The lid of a treat hopper lifts straight off by hand. It needs something round its plug that keeps treats fresh and holds the lid in place, yet lets go at a pull of about 5 N.

The plug has a radius of 38.9 mm. Its groove is 3 mm high with a floor radius of 36.4 mm. The hopper's mouth has a smooth wall of 39.6 mm radius beside the groove, opening upward by 1°. Treat dust, grease from fingers and washing are normal, and the part touches food. It must go on without tools and come off for cleaning. One per camera, 200,000 a year.

A pull of only 5 N round a circle 250 mm long rules out squeezing a solid ring. A thin fin that bends presses far more gently, and forgives small errors in plug and mouth.

The part is a band 1.2 mm thick and 2.8 mm high, which fits the 3 mm groove. One fin, 0.5 mm thick, stands out from the band's foot to 40.5 mm radius, 0.9 mm more than the mouth. It has 2.9 mm of free length, and the groove beside the band gives it room to fold upward. The 5 N is an estimate to be tested.

The plug's radius is 0.7 mm less than the mouth's, and nothing else stops the lid from sliding that far forward or back. A fin only 0.3 mm larger than the mouth would then fall 0.4 mm short of it on one side. This one still overlaps it by 0.2 mm.

On the other side the plug touches the mouth, and the groove leaves the fin a space only 1.3 mm wide. There it bends up at a radius of 1.05 mm, measured at the middle of its thickness. The bend takes 1.65 mm of its length, and the other 1.3 mm stands along the mouth. So it needs 1.05 + 1.3 - 0.25 = 2.1 mm above its top face. At the band's foot it has 2.5 mm, or 2.3 mm if the band rides up in the groove. With the fin 0.7 mm higher it would have only 1.8 mm, and be nipped.

Lifting the lid drags the fin downward, where it has no such room, so it may still be nipped as the lid comes off. Before the mould is made, the pull must be tested with this fin, both with the lid centred and with it pushed to one side. A seal put back upside down has its fin at the top of the groove and can be nipped too, so the instructions must show the fin at the bottom.

Food-grade silicone is soft, washable and stretchy. The band matches the groove's floor, so it must stretch 38.9/36.4, or 7%, to pass over the plug. It is compression moulded and parted at the fin. The mould of a ring also shuts along the bore, so flash can form on the fin's edge and inside the band, and must be trimmed from both.

The part in build123d (millimetres):

```python
"""Lid seal."""

import math
from build123d import *

DRAFT = 1
MOUTH_R = 39.7
HOPPER_TOP = 210.6
SEAL_Z = 206.4
SEAL_H = 2.8
SEAL_IN = 36.4
SEAL_BAND = 1.2
SEAL_FIN, SEAL_SQUEEZE = 0.5, 0.9  # the fin meets the mouth even with the lid 0.7 off centre, and folds up into the groove as the lid goes on; the pull of about 5 N is still to be tested


def slope(angle):
    return math.tan(math.radians(angle))


def outline(points):
    """A polygon; a third number rounds that corner."""
    clockwise = sum(a[0] * b[1] - a[1] * b[0] for a, b in zip(points, [*points[1:], points[0]])) < 0
    with BuildSketch(mode=Mode.PRIVATE) as sketch:
        Polygon(*[p[:2] for p in (points[::-1] if clockwise else points)], align=None)
        for x, y, radius in (p for p in points if len(p) == 3):
            fillet(sketch.vertices().sort_by_distance((x, y, 0))[0], radius)
    return sketch.face()


def turned(points, arc=360, mode=Mode.ADD, on=Plane.XY):
    """A section of (radius, height) points, revolved."""
    add(on * Solid.revolve(Plane.XZ * outline(points), arc, Axis.Z), mode=mode)


def mouth_r(z):
    return MOUTH_R - (HOPPER_TOP - z) * slope(DRAFT)


band, tip = SEAL_IN + SEAL_BAND, mouth_r(SEAL_Z) + SEAL_SQUEEZE
with BuildPart() as seal:
    turned([(SEAL_IN, 0), (tip, 0), (tip, SEAL_FIN), (band, SEAL_FIN), (band, SEAL_H), (SEAL_IN, SEAL_H)])  # the fin at the foot has the most room above it

result = seal.part
```
